A stamping die stands on four bars that lift its lower shoe off the press bed, so that scrap and finished parts can drop out below.

- The shoe is 320 mm wide and 40 mm thick. For each bar it has two M12 through threads, 143.5 mm either side of its middle. Those of the end bars lie 17.5 mm inward of its ends.
- Trays 45 mm high slide in between bed and shoe. A drive screw also dips 21 mm below the shoe, or 26 mm with the upper half off, between the two middle bars; nothing falls there, and no tray may go there.
- At one end of the shoe, parts fall from 36 mm inward of its edge, through a window that begins at 34 mm; the bar there must stay out of their way.
- The press pushes down with up to 110 kN in all; allow half of it on one bar.
- Bed and shoe must end up parallel within 0.02 mm.
- Oil and copper slugs are about.
- The die is lifted with its bars on.
- 48 a year.

The trays need 45 mm, so the bar is 55 mm high, which also clears the drive screw. It is as long as the shoe is wide, 320 mm, and 30 mm wide. A 35 mm bar would clear parts that fall straight, but at the end of the shoe it would reach 1 mm under their window, where a part that slides down the wall can catch. At 32 mm its edge would lie only 0.5 mm outside the window, and the 13.5 mm screw holes let a bar shift 0.75 mm. At 30 mm the edge lies 1.5 mm outside, and 5 mm of wall is left beside the counterbores.

Stress does not choose the steel. Half the press load, 55 kN, over about 8,350 mm² at the counterbores is 6.6 MPa, so mild steel S235 is ample and cheap.

The screws come from below, so nothing stands on the shoe's top. Their heads sit 20 mm deep in 20 mm counterbores, clear of the bed. That leaves 35 mm under the head, and an M12 x 50 screw reaches 15 mm into the shoe.

The bars are milled, then the four of a tool are ground together, because equal height matters more than the height itself. The outer edges have 0.8 mm chamfers, so that a burr there cannot lift a bar off the bed. The mouths of the counterbores and screw holes have 0.5 mm chamfers, cut before the bars are ground, because a burr at a sharp mouth can use up the 0.02 mm.

The part in build123d (millimetres):

```python
"""Parallel."""

import math
from build123d import *

UP = (Align.CENTER, Align.CENTER, Align.MIN)


def rect(x0, x1, y0, y1):
    return [(x0, y0), (x1, y0), (x1, y1), (x0, y1)]


def around(at, width, length):
    return rect(at[0] - width / 2, at[0] + width / 2, at[1] - length / 2, at[1] + length / 2)


def rounded(points):
    return [(x, y, CORNER_R) for x, y in points]


CLEARANCE = {3: 3.4, 4: 4.5, 5: 5.5, 8: 9, 12: 13.5}
COUNTERBORE = {4: 8, 5: 9.5, 8: 14, 12: 20}
SINK = 8.5  # default depth of a counterbore; this bar sets its own
EDGE = 0.8
MOUTH_EDGE = 0.5  # at the mouths of the holes, cut before the bars are ground
CORNER_R = 1  # takes the edge off the bar's upright corners
PARALLEL_H = 55
SHOE_W, SHOE_L, PARALLEL_W = 320, 440, 30  # the end bar stays clear of the parts' window
SHOE, PARALLEL = (rounded(around((0, 0), SHOE_W, length)) for length in (SHOE_L, PARALLEL_W))
PARALLEL_HOLES = [(-143.5, 0), (143.5, 0)]
PARALLEL_SINK = 20


def outline(points, radius=0, grow=0):
    """A polygon, grown all round; a third number at a corner is its own radius."""
    with BuildSketch(mode=Mode.PRIVATE) as sketch:
        Polygon(*[p[:2] for p in points], align=None)
        if grow:
            offset(amount=grow, kind=Kind.INTERSECTION)
        if radius:
            fillet(sketch.vertices(), radius)
        for x, y, r in (p for p in points if len(p) == 3):
            fillet(sketch.vertices().sort_by_distance((x, y, 0))[0], r)
    return sketch.sketch


def pad(sketch, z0, z1, mode=Mode.ADD):
    extrude(sketch.moved(Pos(0, 0, z0)), z1 - z0, dir=(0, 0, 1), mode=mode)


def slab(sketch, thickness, low=EDGE, high=EDGE):
    """A plate with the edges of both faces chamfered."""
    pad(sketch, 0, thickness)
    chamfer(edges().group_by(Axis.Z)[0], low)
    chamfer(edges().group_by(Axis.Z)[-1], high)


def holes(places, d, z0, z1):
    with Locations(*[(x, y, min(z0, z1)) for x, y in places]):
        Cylinder(d / 2, abs(z1 - z0), align=UP, mode=Mode.SUBTRACT)


def counterbores(places, size, z0, z1, depth=SINK):
    """For screws that enter at z0."""
    holes(places, CLEARANCE[size], z0, z1)
    holes(places, COUNTERBORE[size], z0, z0 + math.copysign(depth, z1 - z0))


def break_edges(side=-1):
    """Of all holes in the top, or, with 0, in the underside."""
    chamfer([edge for face in faces().group_by(Axis.Z)[side] for wire in face.inner_wires() for edge in wire.edges()], MOUTH_EDGE)


with BuildPart() as bar:
    slab(outline(PARALLEL), PARALLEL_H)
    counterbores(PARALLEL_HOLES, 12, 0, PARALLEL_H, PARALLEL_SINK)
    break_edges()
    break_edges(0)

result = bar.part
```
